Two uprights, left and right, carry the tank shelf and the top of our fog sprayer. Design one that serves both sides; 600 a year.

Datum: the upright's inner face, on the floor plate, in the middle of its depth; x outboard. The floor plate takes M5 screws at x = -13, y = ±66. The roof's underside is at z = 404, with M5 screws from above at x = 15.5, y = ±55. The shelf's flange meets the inner face at z = 205, with M5 threads at y = ±60.

The tank is lowered from above, 2 mm inside your inner face. A light strip, 10 mm high, runs on the floor plate from x = 12 outward. The body slides down over everything and leaves you x = 26 and y = ±82.

Inside also go a circuit board on M3 standoffs (90 x 60 mm, centred at z = 152) and a converter (two M4, 90 mm apart, at z = 50). The shelf puts 145 N on each upright; a knock on the mast can pull one up with 240 N. Disinfectant drips are likely.

The neighbours decide which way the flanges turn. The foot turns in, because the light strip lies outside. The head turns out, because an inward one would block the tank on its way down. That gives a Z of 3 mm sheet, 160 mm wide and 404 mm high, with flanges reaching x = -24 and x = 24.

It is laser-cut from 304 stainless and bent twice; it resists drips at its cut edges too, and needs no coat. If the full 240 N pulls on the web, 14.5 mm from the foot's screws, the foot sees 3.5 N m. Over 160 mm of 3 mm sheet that is about 15 MPa.

All holes lie symmetrically about the middle, so the same part, turned half round, serves the other side; the board's and converter's holes then stay empty. The head is holed for clinch nuts, since nobody can hold a nut under it once the body is on. A 90 x 115 mm window is cut beside the tank.

CAD program (CadQuery, mm):

```python
"""Side frame. A web with its foot turned in and its head turned out."""

import cadquery as cq

DECK_TOP = 694
PLATE_T = 3  # chassis plates, sprayer plate and top frame
CASTER_H, POST_L, SLOT_H = 82, 145, 44
FLOOR_TOP = CASTER_H + PLATE_T
ROOF_Z = FLOOR_TOP + POST_L
ROOF_TOP = ROOF_Z + PLATE_T
SPRAYER_Z = ROOF_TOP + SLOT_H
SPRAYER_TOP = SPRAYER_Z + PLATE_T
CLEAR = {3: 3.4, 4: 4.5, 5: 5.5, 6: 6.6}
CLINCH = {3: 4.2, 4: 5.4, 5: 6.4}
STANDOFF_D = 4.2
DECK_T = 3
DECK_GAP = 4
BODY_TOP = DECK_TOP - DECK_T - DECK_GAP
FRAME_TOP = BODY_TOP - PLATE_T
BOARD_EDGE = 5
LARGE_BOARD, SMALL_BOARD = (150, 110), (100, 70)
FRAME_T = 3
FRAME_X = 203
FRAME_W = 160
FRAME_FLANGE = 24
FRAME_FOOT_SCREWS = [(k * (FRAME_X - 13), y) for k in (1, -1) for y in (-66, 66)]
FRAME_TOP_SCREWS = [(k * (FRAME_X + 15.5), y) for k in (1, -1) for y in (-55, 55)]
SHELF_T = 2
SHELF_SCREW_Y = 60
SHELF_SCREW_DROP = 16
FOG_BOARD_Z, BOOST_Z, BOOST_PITCH = 432, 330, 90
CHAMBER_SIZE = (250, 270, 207)
CHAMBER_Z = 287
CHAMBER_TOP = CHAMBER_Z + CHAMBER_SIZE[2]
GASKET_GAP = 2
HOOD_T = 3
HOOD_Z = CHAMBER_TOP + GASKET_GAP
SHELF_TOP = HOOD_Z + HOOD_T + SHELF_T
MOUNT_H = 20
MOUNT_POCKET = 15
TANK_Z = SHELF_TOP + MOUNT_H - MOUNT_POCKET
TANK_SIZE = (402, 410, 155)
TANK_TOP = TANK_Z + TANK_SIZE[2]


def corners(size, inset=0):
    """The four corners of a centred rectangle."""
    return [(i * (size[0] / 2 - inset), k * (size[1] / 2 - inset)) for i in (-1, 1) for k in (-1, 1)]


def board_holes(size):
    """A hole in each corner; the large board has a fifth among its heavy plugs."""
    return corners(size, BOARD_EDGE) + [(0, size[1] / 2 - BOARD_EDGE)] * (size == LARGE_BOARD)


def pins(diameter, places, plane="XY"):
    """Round cutters, long enough to pass through the whole frame."""
    return cq.Workplane(plane).pushPoints(places).circle(diameter / 2).extrude(600, both=True)


SHELF_SCREW_Z = SHELF_TOP - SHELF_SCREW_DROP

height = FRAME_TOP - SPRAYER_TOP
bend = 2 * FRAME_T  # outer radius; the inner one is FRAME_T

outline = (
    cq.Workplane("XY")
    .box(2 * FRAME_FLANGE, FRAME_W, height, centered=(True, True, False))
    .edges("|Z")
    .fillet(6)
)
opening = (
    cq.Workplane("XY", origin=(0, 0, (TANK_Z + TANK_TOP) / 2 - SPRAYER_TOP))
    .box(2 * FRAME_FLANGE, FRAME_W - 70, TANK_SIZE[2] - 40)
    .edges("|X")
    .fillet(20)
)

frame = (
    cq.Workplane("XZ")
    .moveTo(-FRAME_FLANGE, 0)
    .lineTo(FRAME_T - bend, 0)
    .tangentArcPoint((FRAME_T, bend), relative=False)
    .lineTo(FRAME_T, height - bend)
    .tangentArcPoint((bend, height - FRAME_T), relative=False)
    .lineTo(FRAME_FLANGE, height - FRAME_T)
    .lineTo(FRAME_FLANGE, height)
    .lineTo(bend, height)
    .tangentArcPoint((0, height - bend), relative=False)
    .lineTo(0, bend)
    .tangentArcPoint((-FRAME_T, FRAME_T), relative=False)
    .lineTo(-FRAME_FLANGE, FRAME_T)
    .close()
    .extrude(FRAME_W / 2, both=True)
    .intersect(outline)
    .cut(pins(CLEAR[5], [(x - FRAME_X, y) for x, y in FRAME_FOOT_SCREWS[:2]]))
    .cut(pins(CLINCH[5], [(x - FRAME_X, y) for x, y in FRAME_TOP_SCREWS[:2]]))
    .cut(pins(CLEAR[5], [(k * SHELF_SCREW_Y, SHELF_SCREW_Z - SPRAYER_TOP) for k in (-1, 1)], "YZ"))
    .cut(pins(STANDOFF_D, [(y, z + FOG_BOARD_Z - SPRAYER_TOP) for y, z in board_holes(SMALL_BOARD)], "YZ"))
    .cut(pins(CLINCH[4], [(k * BOOST_PITCH / 2, BOOST_Z - SPRAYER_TOP) for k in (-1, 1)], "YZ"))
    .cut(opening)
)

result = frame
```
